Inside a prosthetic palm, this bracket holds the actuator that swings the thumb, and the thumb's lower pivot. Datum: centre of the forearm's open end; x to the thumb, y to the back, z to the fingers.
- Lower pivot: (28, -19.4, 182.3), axis leaning 24° toward the palm at its top. The thumb's fork has a 5 mm slot and a 4.46 mm sleeve, and needs 0.5 mm of float each way.
- Actuator: rear eye (-22.7, -8.5, 187.2), rod eye near (31, -7, 187.8), pins parallel to the pivot. Case 15 mm along the pins, 21.5 mm deep. It pushes 50 N on a 3 mm pin and can see 94 N in a knock.
- Back wall: a channel 7.8 mm high at z 178, x -18 to 8, floor at y 3, open toward the thumb. M3 screws come from behind at x -12 and 3.
- Room: 65 mm wide and 48 deep, open at the thumb's side, where the bracket goes in.
- Water runs through. 50 a year.

The actuator pushes between its rear eye and the thumb's lever, and the pivot beside that lever takes the reaction. So one piece should join rear eye and pivot directly, not through the palm's thin wall.

A spine 12 mm wide and 4.5 mm deep runs in front of the actuator, from a hook 7.5 mm deep at the rear eye to a 4 mm lug at the pivot. Toward the lug, where no foot stiffens it, the spine deepens to 6 mm.

A 3 mm foot passes under the case to the back wall. It ends in a tenon 7.6 mm high that slides into the 7.8 mm channel from the thumb's side and sets the height. Two blind inserts in the tenon take the screws.

PA12 by nylon powder printing makes hook, foot and leaning lug together. Pivot and actuator seat are reamed after printing.

CAD program (CadQuery, mm):

```python
"""Thumb support. Lies across the heel of the palm: spine and hook for the swing actuator, the lower pivot's lug, and a foot to the back wall.

The origin is the middle of the lower pivot: x runs down the pivot's axis, y to the back, leaning 24 degrees toward the fingers, and z to the thumb. SUPPORT_FRAME takes the part from there to its place from the brief's datum."""

import math
import cadquery as cq

GAP, PLAY = 0.3, 0.2  # between printed faces that pass each other; between an eye and each prong of its fork
LEAD_IN, BORE_EDGE, FLARE = 0.3, 0.15, 0.5  # chamfer on each pin's nose and hole's mouth; on a running bore; on a fork's prongs
EYE_R = 3.7
SHORT_LUG = 3
HEAD_ROOM = 6.2
INSERT_D = 4
INSERT_HOLE = 6.5
BORE_D = 4.5  # an eye that runs on a sleeve: reamed after printing, so never smaller than this
LONG = 7
PROUD = 0.2
EYE_SLOT = 4
EYE_BORE = 3
SHOULDER_L = 8
SMALL_INSERT_D = 3


def fork(middle, slot, side, play=PLAY, pin=LONG):
    """From where to where along x the parts of a forked pivot lie. A long sleeve or a shoulder screw goes in from that side, through prong and eye, and seats on the insert in the lug."""
    seat = middle - side * slot / 2
    span = lambda a, b: tuple(sorted((seat + side * a, seat + side * b)))
    return dict(lug=span(-SHORT_LUG, 0), slot=span(0, slot), eye=span(play, slot - play), prong=span(slot, pin - PROUD), whole=span(-SHORT_LUG, pin - PROUD))


EYE_FORK = fork(0, EYE_SLOT, 1, pin=SHOULDER_L)
SWING_FORK = fork(0, 5, 1, 0.5)  # the upper pivot holds the thumb along the swing axis, and this one floats
ACT_WIDTH = 15
ACT_EYE_GAP = 4
TAB_R = 3
ACT_LEAD = (-5.8, -7, ACT_EYE_GAP)  # where the lead leaves the rear face
KNUCKLE = (0, 0)
SUPPORT_HOOK_T = 7.5
HOOK_X = -3.8
SWING_AT, SWING_TILT, SWING_SPAN = (28, -42, 233), 24, 55.5  # top of the swing axis, its lean, and down to the lower pivot
SWING_REAR = (12, -50.7)
SUPPORT_X, SUPPORT_Y, FOOT_END, FOOT_T = (-7, 5), (-11.5, -7), -17, 3
SWELL, SWELL_Z = 1.5, (-32, -20)  # the spine is that much deeper where it stands free of the foot, and runs out between these
SUPPORT_SCREWS = (-12, 3)
SUPPORT_Z = 178
SUPPORT_FACE = 3
TENON_X = (-18, 8)
TENON_H = 7.6
SWING_FRAME = cq.Location(SWING_AT, (1, 0, 0), SWING_TILT)
SUPPORT_FRAME = SWING_FRAME * cq.Location((0, 0, -SWING_SPAN), (0, 1, 0), 90)


def side_plate(points, x0, x1):
    """A side view in y and z, drawn out from x0 to x1."""
    return cq.Workplane("YZ", origin=(x0, 0, 0)).polyline(points).close().extrude(x1 - x0)


def floor_plate(points, z0, z1):
    """An outline in x and y, drawn out from z0 to z1."""
    return cq.Workplane("XY", origin=(0, 0, z0)).polyline(points).close().extrude(z1 - z0)


def strut(a, ra, b, rb, x0, x1):
    """Two discs (centre, radius) joined by their tangents, drawn out from x0 to x1."""
    way, spread = math.atan2(b[1] - a[1], b[0] - a[0]), math.acos((ra - rb) / math.dist(a, b))
    rim = lambda c, r, turn: (c[0] + r * math.cos(way + turn), c[1] + r * math.sin(way + turn))
    return (
        cq.Workplane("YZ", origin=(x0, 0, 0))
        .moveTo(*rim(a, ra, spread))
        .threePointArc(rim(a, ra, math.pi), rim(a, ra, -spread))
        .lineTo(*rim(b, rb, -spread))
        .threePointArc(rim(b, rb, 0), rim(b, rb, spread))
        .close()
        .extrude(x1 - x0)
    )


def block(x, y, z):
    """A box between two values of x, y and z."""
    return cq.Workplane("XY").box(x[1] - x[0], y[1] - y[0], z[1] - z[0], centered=False).translate((x[0], y[0], z[0]))


def hole(place, d, depth, through=True):
    """A hole from a place along its z, with a lead-in at each mouth."""
    r, edge = d / 2, BORE_EDGE if d in (BORE_D, EYE_BORE) else LEAD_IN
    end = [(r, depth - edge), (r + edge, depth), (0, depth)] if through else [(r, depth), (0, depth)]
    profile = cq.Workplane("XZ").polyline([(0, 0), (r + edge, 0), (r, edge), *end]).close()
    return profile.revolve(360, (0, 0, 0), (0, 1, 0)).val().moved(place)


def bore(pin, d, x0, x1):
    return hole(cq.Location((x0, *pin), (0, 1, 0), 90), d, x1 - x0)


def flare(pin, slot, r=EYE_R):
    """The lead-in of a fork, whose mouth faces y."""
    (x0, x1), (y, z) = slot, pin
    funnel = [(x0 + FLARE / 2, y + r - 3 * FLARE), (x1 - FLARE / 2, y + r - 3 * FLARE), (x1 + 1.5 * FLARE, y + r + FLARE), (x0 - 1.5 * FLARE, y + r + FLARE)]
    return floor_plate(funnel, z - r, z + r)


(x0, x1), (y0, y1) = SUPPORT_X, SUPPORT_Y
world, rear, floor = SUPPORT_FRAME.inverse, SWING_REAR[1], ACT_WIDTH / 2 + 2 * GAP
hook_top = rear + ACT_EYE_GAP - 2 * GAP


def section(front, z, r=3.5):
    """The spine's section at z, its two front corners rounded."""
    return (
        cq.Workplane("XY", origin=(0, 0, z))
        .moveTo(x0, y1 + 1)
        .lineTo(x0, front + r)
        .tangentArcPoint((x0 + r, front), relative=False)
        .lineTo(x1 - r, front)
        .tangentArcPoint((x1, front + r), relative=False)
        .lineTo(x1, y1 + 1)
        .close()
    )


sections = [section(front, z).val() for z, front in ((SWELL_Z[0], y0), (SWELL_Z[1], y0 - SWELL), (0, y0 - SWELL))]
swell = cq.Workplane(obj=cq.Solid.makeLoft(sections, True)).intersect(block(SUPPORT_X, (y0 - SWELL, y1), (SWELL_Z[0], -5)))

side = [(y0, -5), (y0, rear + 8), (y1 - 2, rear - 3), (y1, rear - 3), (y1, -5)]
part = (
    side_plate(side, x0, x1)
    .intersect(section(y0, rear - 4).extrude(4 - rear))
    .union(swell)
    .union(strut((y0 + 2.8, -7.5), 2.2, KNUCKLE, EYE_R, *SWING_FORK["eye"]))
    .union(strut((y0 + 2.8, -9.5), 2.4, (-5.4, -5), 2.6, x0 + 2.5, x1 - 1).faces("|X").edges().fillet(0.8))
)

# the hook reaches round the actuator's rear and holds its eye
(y, z), root, bottom = SWING_REAR, y1 - 1, hook_top - SUPPORT_HOOK_T
hook_side = [(root, hook_top), (y - 5, hook_top), (y, z + EYE_R - 0.2), (y, z - EYE_R + 0.2), (root + 6, bottom), (root, bottom)]
h0, h1 = EYE_FORK["whole"]
hook = side_plate(hook_side, h0, h1).union(cq.Workplane("YZ", origin=(h0, 0, 0)).center(y, z).circle(EYE_R).extrude(h1 - h0))
lead = block((HOOK_X - 3, HOOK_X), (y + ACT_LEAD[1] - 2.5, y + ACT_LEAD[1] + 2.2), (bottom - 1, hook_top + 1)).edges("|Z").fillet(0.8)
part = (
    part.union(hook)
    .cut(lead)  # passes the lead
    .cut(block(EYE_FORK["slot"], (y - TAB_R - 1, y + 8), (z - 8, z + 8)))
    .cut(bore(SWING_REAR, SMALL_INSERT_D, *EYE_FORK["lug"]))
    .cut(bore(SWING_REAR, EYE_BORE, *EYE_FORK["prong"]))
    .cut(flare(SWING_REAR, EYE_FORK["slot"]))
)

# foot
foot = [(x1 - 2, y1), (x1 - 2, y1 - 3), (floor, y1 - 3), (floor + FOOT_T, y1 + 1), (floor + FOOT_T, 15), (floor, 15), (floor, y1)]
end_wall = [(0, y1), (x1 - 2, y1 - 1), (floor, y1 - 1), (floor + FOOT_T, y1 + 1), (floor + FOOT_T, SWING_REAR[0] - 4), (0, SWING_REAR[0] - 4)]
(left, right), low, high = TENON_X, SUPPORT_Z - TENON_H / 2, SUPPORT_Z + TENON_H / 2
tenon = (
    cq.Workplane("XZ", origin=(0, SUPPORT_FACE, 0))
    .polyline([(left, low + 1), (left + 1, low), (right, low), (right, high), (left + 1, high), (left, high - 1)])
    .close()
    .extrude(9)
)
part = (
    part.union(floor_plate(foot, hook_top - 1, FOOT_END))
    .union(floor_plate(end_wall, bottom + 1, hook_top))
    .union(tenon.val().moved(world))
    .cut(block((-floor, floor), (y1, 30), (hook_top, FOOT_END + 2)))
    .cut(bore(KNUCKLE, BORE_D, *SWING_FORK["eye"]))
    .cut(cq.Workplane("YZ", origin=(EYE_FORK["prong"][1], 0, 0)).center(*SWING_REAR).circle(HEAD_ROOM / 2).extrude(10))
)
for x in SUPPORT_SCREWS:
    screw = cq.Location((x, SUPPORT_FACE, SUPPORT_Z), (1, 0, 0), 90)  # its z points into the hand
    part = part.cut(hole(world * screw, INSERT_D, INSERT_HOLE, False))

result = part
```
